- Middle band of a small servo's case, clamped between a top case and a bottom cover. It must lead the motor's heat, about 1.1 W, to the outside.
- Datum: centre of the lower face; x along the length.
- Both neighbours are 36 x 15 mm in plan and 11.2 mm apart.
- A motor of 12 mm diameter stands through the full height at x = 8.7. Another part centres it.
- Four 1.6 mm screws pass at x = ±16.1, y = ±5.6.
- A soft seal presses on each face, 0.45 to 1.15 mm in from the rim, and passes inside the screws.
- A sensor of 9 mm diameter hangs at x = -6.5; its ears reach y = ±5.8 and x = -13.1.
- A circuit board, x = -15.3 to 2.2 and 11.5 wide, lies against the lower face, which holds it down at both ends. The sensor's wires run down to it.
- Locating tabs: 6.8 wide to x = 16.7, 5.8 wide to -16.7, and at x = -6.5 to y = ±6.2.
- Used outdoors in rain; 20,000 a year.

Heat decides the material: 6061-T6 spreads it round the whole band. The motor's bore is 12.15 mm. Its 0.075 mm gap takes adhesive and lets the other part do the centring. Through about 340 mm² of such a film, at 0.2 W/m K, 1.1 W costs only about 1 K.

Apart from the bore's lead-in, the section is the same over the full height, so it is milled from flat bar, with bore, pocket and screw holes in one set-up. An extruded section would also give this shape, but the bore would still need finishing. The pocket's outer corners have a 2.2 mm radius to suit a 4 mm cutter.

Side walls are 1.2 mm, just enough to back a seal that reaches 1.15 mm in. Beside the motor, the bore's lead-in is only 0.2 mm, which leaves 1.225 mm at the upper face; a 0.3 mm lead-in would leave 1.125 mm, 0.025 mm too little. About 0.8 mm of metal stays between bore and pocket. The end openings are 7 and 6 mm wide, which gives the tabs 0.1 mm of play per side. Screw holes are 1.8 mm. Anodising protects the outside.

The part in FreeCAD (millimetres):

```python
"""Middle case."""

import FreeCAD as App
import Part
from FreeCAD import Vector

LENGTH, WIDTH, CORNER_R = 36, 15, 0.6
WALL = 1
COVER_TOP = 3.6
MIDDLE_TOP = 14.8
LEAD_IN = 0.2  # of the motor's bore; 0.3 would cut into the upper seal's face
SCREW_INSET = 1.9
SCREW_X, SCREW_Y = LENGTH / 2 - SCREW_INSET, WIDTH / 2 - SCREW_INSET
SCREW_HOLE_D = 1.8
# module and teeth; the gear data only serve to place the motor, at MOTOR_X
MOTOR_PINION, WHEEL_A = (0.3, 7), (0.3, 37)
PINION_C, OUTPUT_WHEEL = (0.4, 13), (0.4, 30)
OUTPUT_X = -6.5
CENTRE_X = OUTPUT_X + PINION_C[0] * (PINION_C[1] + OUTPUT_WHEEL[1]) / 2
MOTOR_X = CENTRE_X + WHEEL_A[0] * (WHEEL_A[1] + MOTOR_PINION[1]) / 2
MIDDLE_WALL, POCKET_FROM, POCKET_R, NOSE_W, END_SLOT_W = 1.2, -13.4, 2.2, 6, 7
MOTOR_PLAY, MOTOR_WALL = 0.15, 0.9  # the play is filled with adhesive, which leads the motor's heat into the case
MOTOR_D = 12
SCREW_SPOTS = [(i * SCREW_X, j * SCREW_Y) for i in (-1, 1) for j in (-1, 1)]


def upright_edges(shape):
    return [e for e in shape.Edges if e.BoundBox.ZLength > 0.01]


def rounded_box(x_from, x_to, width, radius, height):
    box = Part.makeBox(x_to - x_from, width, height, Vector(x_from, -width / 2, 0))
    return box.makeFillet(radius, upright_edges(box))


def end_slot(height):
    """The opening of the middle case beyond the motor."""
    return rounded_box(MOTOR_X, LENGTH / 2 - MIDDLE_WALL, END_SLOT_W, POCKET_R, height)


def end_nose(height):
    """The opening of the middle case between the two screws at the end away from the motor."""
    return rounded_box(-LENGTH / 2 + MIDDLE_WALL, OUTPUT_X, NOSE_W, POCKET_R, height)


def board_pocket(height):
    """The room above the board for the sensor, a potentiometer, and its wires."""
    width = WIDTH - 2 * MIDDLE_WALL
    pocket = Part.makeBox(MOTOR_X - POCKET_FROM, width, height, Vector(POCKET_FROM, -width / 2, 0))
    pocket = pocket.cut(Part.makeCylinder(MOTOR_D / 2 + MOTOR_WALL, height, Vector(MOTOR_X, 0, 0)))
    corners = [e for e in upright_edges(pocket) if abs(e.CenterOfMass.y) > NOSE_W]
    pocket = pocket.makeFillet(POCKET_R, corners)
    pocket = pocket.fuse(end_nose(height)).removeSplitter()
    corners = [
        e
        for e in upright_edges(pocket)
        if abs(e.CenterOfMass.x - POCKET_FROM) + abs(abs(e.CenterOfMass.y) - NOSE_W / 2) < 0.01
    ]
    return pocket.makeFillet(WALL, corners)


height = MIDDLE_TOP - COVER_TOP
bore_r = (MOTOR_D + MOTOR_PLAY) / 2
middle = rounded_box(-LENGTH / 2, LENGTH / 2, WIDTH, CORNER_R, height)
middle = middle.cut(board_pocket(height))
middle = middle.cut(end_slot(height))
middle = middle.cut(Part.makeCylinder(bore_r, height, Vector(MOTOR_X, 0, 0)))
middle = middle.cut(Part.makeCone(bore_r, bore_r + LEAD_IN, LEAD_IN, Vector(MOTOR_X, 0, height - LEAD_IN)))
for x, y in SCREW_SPOTS:
    middle = middle.cut(Part.makeCylinder(SCREW_HOLE_D / 2, height, Vector(x, y, 0)))

result = middle.removeSplitter()
Part.show(result)
```
